Please design the plain bearing for an output shaft of 22 h6, hardened and ground, which slides 30 mm and turns 90° up to 120 times a minute.

It is pressed from below into a steel sleeve: a 32 H7 seat, 29.2 mm long, ending at a shoulder. The seat's lower end is the datum. A 5 mm grease inlet opens into the seat 14.7 mm up, at one side, and the bush may be pressed in at any angle. A rod seal below and a wiper above keep the grease between them. At assembly the sleeve is lowered over the standing shaft.

Lifting off-centre loads the bush sideways with 35 N. Each 10 N m of overhang from the arm adds 87 N; reckon with 20 N m. Running clearance should be a few hundredths of a millimetre. We need 300 a year.

Slow, reversing motion with grease suits phosphor bronze on a hard shaft. Outside and bore are turned in one chucking, so that the shaft stays central.

The outside is 32.06 mm, a firm press in the seat. Pressing should close the 22.07 mm bore to about 22.03 mm, which leaves 0.03 mm of clearance; this is to be checked on the first pieces.

Two lands of 10 mm carry the shaft. The side load is 35 + 2 × 87 = 209 N, or 209/(20 × 22) = 0.5 MPa. Between them lies a grease pocket 9 mm long and 1 mm deep. Grease reaches it through a 5 mm wide groove round the outside and one 3 mm hole, so the bush's angle doesn't matter.

The lower bore has a 0.5 mm lead-in for the shaft, and the upper outside edge is tapered for pressing. At 29 mm long, the bush fits its seat with 0.2 mm to spare.

The model, in build123d:

```python
"""Guide bush."""

from build123d import *

LEAD_IN = 0.5
SLEEVE_D = 51
BUSH_D, BUSH_L, BUSH_BORE, BUSH_LAND, BUSH_PRESS = 32, 29, 22.07, 10, 0.06  # h7 in H7; pressing in closes the bore to 22.03
GREASE_WAY = 3
GREASE_DEPTH = 1
NIPPLE_THREAD = (6, 5, 7.5, 9.5)
BACK = Rot(-90, 0, 0)
ON_BASE = (Align.CENTER, Align.CENTER, Align.MIN)


def section(*points):
    """Half section of a round piece, from (diameter, z) corners."""
    return Face(Wire.make_polygon([(d / 2, 0, z) for d, z in points]))


def make_ring(bore, outside, length):
    with BuildPart() as ring:
        Cylinder(outside / 2, length, align=ON_BASE)
        Hole(bore / 2)
    return ring.part


bore, d = BUSH_BORE, BUSH_D + BUSH_PRESS
with BuildPart() as bush:
    revolve(section((bore, LEAD_IN), (bore + 2 * LEAD_IN, 0), (d, 0), (d, BUSH_L - 1), (d - 0.6, BUSH_L), (bore, BUSH_L)), Axis.Z)
    with Locations((0, 0, BUSH_L / 2)):  # grease pocket between the two lands, fed from a groove round the outside
        Cylinder(bore / 2 + GREASE_DEPTH, BUSH_L - 2 * BUSH_LAND, mode=Mode.SUBTRACT)
    with Locations((0, 0, (BUSH_L - NIPPLE_THREAD[1]) / 2)):
        add(make_ring(d - 2 * GREASE_DEPTH, SLEEVE_D, NIPPLE_THREAD[1]), mode=Mode.SUBTRACT)
    with Locations(Pos(0, 0, BUSH_L / 2) * BACK):
        Cylinder(GREASE_WAY / 2, d, align=ON_BASE, mode=Mode.SUBTRACT)

result = bush.part
```
